On top of a rigid wing sail stands a slim post with a wind sensor and a navigation light. Design the socket that fixes the post to the wing.

- Post: aluminium tube, 25 mm outside, 2 mm wall, standing upright. Its leads run down inside and through a 14 mm hole in the plate below.
- Plate below: aluminium, 6 mm thick, rounded to 72 mm diameter around the post's axis, with four M4 threads on a 47 mm circle.
- Worst load: when the boat capsizes, the water drags on the masthead with about 40 N, 0.37 m above the plate, from any side.
- The post must not work loose through months of shaking.
- Full sun, salt spray, short submersion.
- One for each boat, 12 a year.

Forty newtons at 0.37 m make about 15 N m at the plate, from any direction, so a round flanged socket is the natural shape.

The socket is 30 mm long, a little more than the post's diameter, and bored to 25.1 mm. That leaves a thin, even gap for adhesive over some 2,350 mm², and a bonded post can't rattle loose as a clamped one might. The wall is 4 mm. The bore goes right through, so the leads pass.

A flange of 60 x 5 mm stays within the 72 mm plate. On the 47 mm circle the M4 heads clear both the socket's wall and the rim by about 3 mm. The worst load comes along a diagonal of the four screws: the two on that line, 47 mm apart, then carry it alone, and one is pulled with about 315 N, which is little for an M4.

It is turned from 6061-T6, the same family of metal as post and plate, drilled in a jig for the four 4.5 mm holes, and anodised. On the boat the flange is bonded to the plate all round, and the screws go in with a locking thread sealant. That keeps them from shaking loose, and water from creeping under the flange to the leads' hole.

The part in OpenSCAD (millimetres):

```openscad
// Post foot.

$fn = 96;

POST_FOOT = [[60, 5], [33, 25]];  // outside: diameter, length
POST_BORE = 25.1;
EDGE = 0.6;
POST_PCD = 47;
POST_HOLE = 4.5;

eps = 0.01;

flange_r = POST_FOOT[0][0] / 2;
flange_h = POST_FOOT[0][1];
post_r = POST_FOOT[1][0] / 2;
height = flange_h + POST_FOOT[1][1];
bore_r = POST_BORE / 2;


module bolt_circle(d, count, start = 45) {
    for (k = [0 : count - 1])
        rotate([0, 0, start + 360 * k / count])
            translate([d / 2, 0, 0])
                children();
}


// Revolves a stepped outside and bore about Z, with its corners chamfered.
module turn() {
    rotate_extrude()
        polygon([
            // outside
            [flange_r - EDGE, 0],
            [flange_r, EDGE],
            [flange_r, flange_h - EDGE],
            [flange_r - EDGE, flange_h],
            [post_r, flange_h],
            [post_r, height - EDGE],
            [post_r - EDGE, height],
            // bore
            [bore_r + EDGE, height],
            [bore_r, height - EDGE],
            [bore_r, EDGE],
            [bore_r + EDGE, 0]
        ]);
}


module post_foot() {
    difference() {
        turn();
        bolt_circle(POST_PCD, 4)
            translate([0, 0, -eps])
                cylinder(d = POST_HOLE, h = flange_h + 2 * eps);
    }
}


post_foot();
```
